Where an overhead rail ends, a hydraulic buffer catches a loaded carrier, and this upright holds the buffer. Measured from the buffer's axis, the top of the 60 mm wide rail is 48 mm below. The buffer's 45 mm cylinder passes back through the upright; its 66 mm square flange, 10 mm thick, bears on the front and has four M8 × 20 screws at ±24 mm each way. Behind the upright a 10 mm base plate, 96 mm wide, lies on the rail, with two 6 mm ribs on it, 68 mm apart inside and 80 mm tall from the rail. An impact is 3.8 kN along the axis. Forty are needed a year.

The impact acts 48 mm above the rail: 3,800 × 48 = 182 N·m at the foot. A plate 96 × 10 mm would take that alone at 114 MPa, about half of S235's yield, and the ribs behind it bring the stress down further and stiffen it.

The width matches the base, so the ribs stand wholly behind the plate with 8 mm outside them for a weld. The height of 90 mm covers the flange and the ribs, with 8 mm top corners.

A 46 mm hole passes the cylinder with 0.5 mm all round. Four M8 threads go through the plate; with the flange's 10 mm taken off, the 20 mm screws fill its full thickness, so no nuts are needed near the ribs. It is laser-cut, tapped and welded to base and ribs.

The model, in FreeCAD:

```python
"""End stop. The upright that the hydraulic buffer bears on; its origin is on the buffer's axis."""

import FreeCAD as App
import Part
from FreeCAD import Vector

SIDES = (-1, 1)
RAIL_H = 180
STOP_D = 45
STOP_HALF = 48
STOP_H = 90
STOP_T = 10
STOP_FLANGE_SCREWS = [(i * 24, j * 24) for i in SIDES for j in SIDES]
BUFFER_Z = 228


def drill(shape, d, points, depth):
    for x, y in points:
        shape = shape.cut(Part.makeCylinder(d / 2, depth, Vector(x, y, 0)))
    return shape


low = RAIL_H - BUFFER_Z
part = Part.makeBox(2 * STOP_HALF, STOP_H, STOP_T, Vector(-STOP_HALF, low, 0))
top_corners = [
    e for e in part.Edges
    if abs(e.CenterOfMass.z - STOP_T / 2) < 0.01 and abs(e.CenterOfMass.y - (low + STOP_H)) < 0.01
]
part = part.makeFillet(8, top_corners)
part = drill(part, STOP_D + 1, [(0, 0)], STOP_T)
part = drill(part, 8, STOP_FLANGE_SCREWS, STOP_T)

result = part
Part.show(result)
```
